- Closes a switchgear cabinet against dust, and comes off for service.
- Datum: the middle of the cabinet's mouth; x across, y up.
- Mouth: 910.5 x 300.2, with a flat frame round it, 954 x 338 outside, 4.76 thick. The frame's M4 threads will follow the lid's holes.
- Seal: closed-cell foam on the frame, 4.5 thick. Spacers, 7 in diameter, at each screw stop it at 3. The foam must run unbroken round the mouth, inside the screws.
- An earth wire from inside ends on an M6 stud in the lid, at x = -200, y = -92.
- One fitter handles it, kneeling.
- 24 a year.

With a flat frame and a thick foam seal, the lid can be a flat sheet the size of the frame, 954 x 338 with 5 mm corners. At 1.9 mm thick it weighs 4.8 kg, which one person can hold while starting a screw.

The screws must press the foam evenly, yet lie outside it. I set them 8 mm from the edge. That leaves at least 7 mm of whole foam between spacer and mouth. There are twelve: five along the top and five along the bottom, 230 apart, and one in the middle of each short side. The holes are 5 mm for M4, because the frame is welded and may shift a little.

A 6 mm hole takes the earth stud. Its seat is masked before powder coating, so that the wire touches bare steel. DC01 sheet is laser-cut to shape, and no folding is needed.

CAD program (CadQuery, mm):

```python
"""Cabinet lid. z counts outward from its inner face, which lies 3 in front of the cabinet's mouth."""

import cadquery as cq

CABINET_W = 920
CABINET_H = 304
CABINET_T = 1.9
CABINET_LIP = 17
LID_W, LID_H = CABINET_W + 2 * CABINET_LIP, CABINET_H + 2 * CABINET_LIP
LID_SCREWS = [(x, s * (LID_H / 2 - 8)) for x in (-460, -230, 0, 230, 460) for s in (-1, 1)] + [(s * (LID_W / 2 - 8), 0) for s in (-1, 1)]
LID_EARTH = (-200, -92)

lid = (
    cq.Workplane("XY")
    .rect(LID_W, LID_H)
    .extrude(CABINET_T)
    .edges("|Z")
    .fillet(5)
)
lid = lid.cut(cq.Workplane("XY").pushPoints(LID_SCREWS).circle(2.5).extrude(CABINET_T))
lid = lid.cut(cq.Workplane("XY").pushPoints([LID_EARTH]).circle(3).extrude(CABINET_T))

result = lid
```
